This part houses a mains regulator. Datum: middle of the circuit board's underside, z up, mm. The board is 65.5 (x) × 97.5 (y) × 1.6, with solder tails 1.4 below it; it may rest at x ±26, y −45 and 33.5. Liquid resin is poured to z 4.4.

A steel plate lies outside the −x side. From it, two 6.6 sleeves enter at y ±31, z 16.4, and an 11.4 collar at y 0, z 23.9. Behind the collar sits an adjuster 22.6 across, with a 3 mm peg 9.3 below its axis; it should not stand above the rim. Leads leave at +y through a grommet for a 12 mm hole at x 15.5, z 11.4.

A heat sink needs open air above and warms the floor to about 87 °C. Shaking puts 33 N on the part. It must insulate and not feed a flame. Room: 115 × 80 × 45. 20,000 a year.

An insulating, self-extinguishing tub with holes in two walls, at 20,000 a year, is an injection moulding. ABS V0 would be cheaper, but over years it is rated for about 80 °C at best, and the floor runs at 87 °C, some 7 °C too hot for it. So I chose a V0 blend of PPE and polystyrene with a temperature index of at least 100 °C, which leaves 13 °C in hand. It shrinks about as much in the mould as ABS.

The tub is 104 × 72 mm at the rim and 40 mm high, with an even 2.2 mm wall and 1° draft. At the board's level that leaves about 0.4 mm along each side. The rim stands just above the adjuster. The floor's edge is rounded 3.2 mm outside and 1 mm inside, which keeps the wall even there.

Four pegs, 2.4 mm in diameter and 2.4 mm high, carry the board. The solder tails clear the floor by 1 mm, and resin can run beneath.

The sleeves and the collar get 0.3 mm of play, with holes of 6.9 and 11.7 mm, and the peg a 3.3 mm hole. One slide forms these and another the grommet's hole, whose lower edge is 1 mm above the resin.

The part in CadQuery (millimetres):

```python
"""Box. Its z 0 is the underside of the floor, 4.6 below the brief's datum; x and y are the brief's."""

from math import cos, radians, sin
import cadquery as cq

BOX_W, BOX_L, BOX_H, BOX_R, WALL, DRAFT = 72, 104, 40, 8, 2.2, 1
PEG_D, PEG_H, PEGS = 2.4, 2.4, [(x, y) for x in (-26, 26) for y in (-45, 33.5)]  # the board's seat, clear of all solder joints
GROMMET_X = 15.5
GROMMET_Z = 16
GROMMET_HOLE = 12
AXIS_Z = 21
SCREW_PITCH = 62
BRACKET_T = 1.9
SLEEVE_D = 6.6
WALL_PLAY = 0.3
POT_RISE = 7.5
BUSH_HOLE = 9.5
COLLAR_D = BUSH_HOLE + BRACKET_T  # the bracket's collar reaches through the wall, so that the can is clamped and earthed on steel
KEY_R = 9.3
KEY_HOLE = 3.3
# rise and key radius are measured along the drafted wall
POT_Z = AXIS_Z + POT_RISE * cos(radians(DRAFT)) + WALL * sin(radians(DRAFT))
KEY_Z = POT_Z - KEY_R * cos(radians(DRAFT))
SCREW_PLACES = [(side * SCREW_PITCH / 2, AXIS_Z) for side in (-1, 1)]
WALL_HOLES = [((0, POT_Z), COLLAR_D + WALL_PLAY), ((0, KEY_Z), KEY_HOLE), *[(place, SLEEVE_D + WALL_PLAY) for place in SCREW_PLACES]]


def box_room():
    outline = cq.Sketch().rect(BOX_W - 2 * WALL, BOX_L - 2 * WALL).vertices().fillet(BOX_R - WALL)
    room = (
        cq.Workplane("XY", origin=(0, 0, BOX_H))
        .placeSketch(outline)
        .extrude(WALL - BOX_H, taper=DRAFT)
        .faces("<Z")
        .edges()
        .fillet(1)
    )
    pegs = (
        cq.Workplane("XY", origin=(0, 0, WALL))
        .pushPoints(PEGS)
        .circle(PEG_D / 2)
        .extrude(PEG_H, taper=DRAFT)
    )
    return room.cut(pegs).faces("<Z").edges(cq.selectors.RadiusNthSelector(0)).fillet(0.6)


outline = cq.Sketch().rect(BOX_W, BOX_L).vertices().fillet(BOX_R)
box = (
    cq.Workplane("XY", origin=(0, 0, BOX_H))
    .placeSketch(outline)
    .extrude(-BOX_H, taper=DRAFT)
    .faces("<Z")
    .edges()
    .fillet(WALL + 1)
    .cut(box_room())
)
for place, d in WALL_HOLES:
    box = box.cut(cq.Workplane("YZ", origin=(-BOX_W / 2, 0, 0)).moveTo(*place).circle(d / 2).extrude(3 * WALL))
box = box.cut(
    cq.Workplane("XZ", origin=(0, BOX_L / 2, 0))
    .moveTo(GROMMET_X, GROMMET_Z)
    .circle(GROMMET_HOLE / 2)
    .extrude(3 * WALL)
)

result = box
```
